The front upper plate of a spraying quadcopter's frame ties both front arm roots to the side beams and carries the electronics. Origin midway between the rotors, x right, nose toward −y.

- Side beams: M5 screws at x = ±172.5, y = −112, −133, −154.
- Arm clamps, 68 × 50 mm, centred at (±162.5, −245), long axis of the arm 40° off x: M5 bolts ±17 along and ±29 across the arm.
- M4 posts below at (±62, −312) and (±62, −420).
- Cover screws, M4: into the clamps at (±161, −228); into this plate at (±144, −396) and (±68, −520).
- Circuit board, 5 mm above this plate, on M3 supports at (±53, −319) and (±53, −253); its harness goes down on both sides.
- Tank wall at y = −169, with 47 mm corner chamfers from x = ±108.
- Ahead of y = −310 the nose cover's inside is at x = ±157, narrowing from y = −414 to ±62 at −553.
- Each arm pushes with 3.4 kN in the plate's plane.
- Outdoor spray and dust; 500 a year.

The load lies in the plane, so a flat plate is enough: 3.04 mm 6061-T6, laser-cut and anodised. Across one clamp's 68 mm width, less two 5.5 mm bolt holes, 3.4 kN gives 20 MPa. Shared by four M5 bolts, it bears on the holes with about 56 MPa.

The rear edge follows the tank at about 5 mm, and two horns run back along it to reach the beam screws. The nose tapers inside the cover with 3 to 4 mm to spare.

The sheet is too thin for good M4 threads, so the four cover screws get pressed clinch nuts in 5.4 mm holes, and the board gets pressed standoffs in 4.2 mm holes. These eight holes are drilled after the laser, because a press fit needs a truer hole.

Two 28 × 52 mm slots beside the board let the harness through. Two more slots of 26 × 90 mm and one of 96 × 44 mm open the nose. Outer corners are rounded to 4 mm.

The model, in build123d:

```python
"""Deck."""

import math
from build123d import *

ROTOR_XY, TUBE_Z, ARM_ANGLE = 675, 500, 40
CORNERS = {"front left": (-1, -1), "front right": (1, -1), "rear left": (-1, 1), "rear right": (1, 1)}
CLEAR = {3: 3.4, 4: 4.5, 5: 5.5, 6: 6.6, 8: 8.4}  # clearance holes
PLATE_T = 3.04
CLINCH_HOLE, STANDOFF_HOLE = 5.4, 4.2
BEAM_X = 172.5
BEAM_SCREWS = (112, 133, 154)
HORN = [(0, 174), (112, 174), (159, 126), (159, 102), (185, 102), (185, 186), (173, 210)]  # a plate's edge round the tank
CLAMP_S = 669
CLAMP_L = 50
CLAMP_W = 68
CLAMP_BOLTS = [(x, y) for x in (-17, 17) for y in (-29, 29)]
CLAMP_TAP = (-12, 12)
DECK_NOSE = [(154, 300), (153, 414), (61, 549), (0, 549)]
NOSE_POSTS = [(x, y) for y in (-312, -420) for x in (-62, 62)]
DECK_SLOTS = [(-82, -284), (82, -284), (-108, -385), (108, -385), (0, -490)]
CANOPY_SCREWS = [(s * x, y) for x, y in ((144, -396), (68, -520)) for s in (-1, 1)]
BOARD_AT = (0, -286)
BOARD_SCREWS = [(x, y) for x in (-53, 53) for y in (-33, 33)]


def sin(degrees):
    return math.sin(math.radians(degrees))


def cos(degrees):
    return math.cos(math.radians(degrees))


def face(points, z=0, r=0):
    """A polygon at height z, with rounded corners."""
    flat = Face(Wire.make_polygon([(x, y, z) for x, y in points]))
    return flat.fillet_2d(r, flat.vertices()) if r else flat


def both_sides(half):
    """The right half of an outline, and its mirror image."""
    return [p for p in half if p[0]] + [(-x, y) for x, y in reversed(half) if x]


def arm_place(corner):
    """On the rotor's axis at the tube's height, x outward along the arm."""
    sx, sy = CORNERS[corner]
    return Location((sx * ROTOR_XY, sy * ROTOR_XY, TUBE_Z), (0, 0, math.degrees(math.atan2(sy * sin(ARM_ANGLE), sx * cos(ARM_ANGLE)))))


def point(place, x=0, y=0, z=0):
    return (place * Pos(x, y, z)).position


def on_arm(corner, s, across=0):
    """In plan, the point s inboard of the rotor and across toward the flank."""
    sx, sy = CORNERS[corner]
    return tuple(point(arm_place(corner), -s, -sx * sy * across))[:2]


def clamp_bolts(*corners):
    return [on_arm(c, CLAMP_S + x, y) for c in corners for x, y in CLAMP_BOLTS]


def wing_screws(end):
    return [on_arm(c, CLAMP_S - CLAMP_TAP[0], CLAMP_TAP[1]) for c in CORNERS if CORNERS[c][1] == end]


def beam_screws(end):
    return [(s * BEAM_X, end * y) for s in (-1, 1) for y in BEAM_SCREWS]


def plate_outline(end, rest):
    """A frame plate: the horns over the side beams, the seats of two root clamps, then the nose or the tail."""
    seats = [on_arm("rear right", CLAMP_S - CLAMP_L / 2, side * CLAMP_W / 2) for side in (1, -1)]
    seats = seats if end < 0 else seats[:1]
    return [(x, end * y) for x, y in both_sides(HORN + seats + rest)][::end]


def plate_holes(end):
    corners = [c for c in CORNERS if CORNERS[c][1] == end]
    return clamp_bolts(*corners) + beam_screws(end)


with BuildPart() as deck:
    with BuildSketch():
        add(face(plate_outline(-1, DECK_NOSE), r=4))
        with Locations(*plate_holes(-1)):
            Circle(CLEAR[5] / 2, mode=Mode.SUBTRACT)
        with Locations(*NOSE_POSTS, *wing_screws(-1)):
            Circle(CLEAR[4] / 2, mode=Mode.SUBTRACT)
        with Locations(*CANOPY_SCREWS):
            Circle(CLINCH_HOLE / 2, mode=Mode.SUBTRACT)
        with Locations(BOARD_AT), Locations(*BOARD_SCREWS):
            Circle(STANDOFF_HOLE / 2, mode=Mode.SUBTRACT)
        with Locations(*DECK_SLOTS[:2]):  # the harness comes up here
            RectangleRounded(28, 52, 8, mode=Mode.SUBTRACT)
        with Locations(*DECK_SLOTS[2:4]):
            RectangleRounded(26, 90, 10, mode=Mode.SUBTRACT)
        with Locations(DECK_SLOTS[4]):
            RectangleRounded(96, 44, 12, mode=Mode.SUBTRACT)
    extrude(amount=PLATE_T)

result = deck.part
```
